Grass must enter a rotary mower's deck at the front, but stones mustn't fly out. Seven swinging flaps in a row do both; this is one of them. Datum: the axis of the rod on which they hang.

- Rod: 12 mm in diameter, level, across the deck.
- Pitch along the rod: 80 mm, with a 2 mm washer between neighbours.
- The deck's underside is 11 mm above the axis.
- The blade turns in a plane 71 mm below; its tips pass 105 mm behind the axis.
- The lowest edge of the deck is 83 mm below.
- The flap swings in by 92 degrees as grass pushes it, and falls back by its own weight. A fixed apron stops it outward.
- Stones strike it from behind. Replaced as a wearing piece.
- 2,800 a year.

A flap has to cover the blade's plane when it hangs and miss the blade when it is pushed in. At 80 mm long it ends 9 mm below that plane and 3 mm above the deck's lowest edge. Swung fully in, its tip stays 25 mm clear of the blade's circle.

Its width is 77.6 mm: 80 less the washer, less 0.4 mm of play. Gaps between flaps stay small, yet each swings alone.

It is one piece of 2 mm S235, laser-cut, with the upper edge curled through 300 degrees into a knuckle. That saves a welded hinge. The curl has a 13 mm bore, 1 mm over the rod, so dirt doesn't jam it, and an outside radius of 8.5 mm, which clears the deck by 2.5 mm. The lower corners are rounded to 4 mm. Powder coat suffices for a wearing piece.

The model, in CadQuery:

```python
"""Flap. Its curl hangs on the rod, along y at the origin"""

from math import cos, radians, sin
import cadquery as cq

SHEET = 2
FLAP_ROD_D = 12
FLAP_W = 77.6
FLAP_L = 80
FLAP_CURL = 300
FLAP_CURL_R = FLAP_ROD_D / 2 + 0.5


def polar(r, angle):
    return r * cos(radians(angle)), r * sin(radians(angle))


r = FLAP_CURL_R
middle, end = 180 - FLAP_CURL / 2, 180 - FLAP_CURL

result = (
    cq.Workplane("XZ")
    .moveTo(-r, 0)
    .threePointArc(polar(r, middle), polar(r, end))
    .lineTo(*polar(r + SHEET, end))
    .threePointArc(polar(r + SHEET, middle), (-r - SHEET, 0))
    .lineTo(-r - SHEET, -FLAP_L)
    .lineTo(-r, -FLAP_L)
    .close()
    .extrude(FLAP_W / 2, both=True)
    .faces("<Z")
    .edges("|X")
    .fillet(4)
)
```
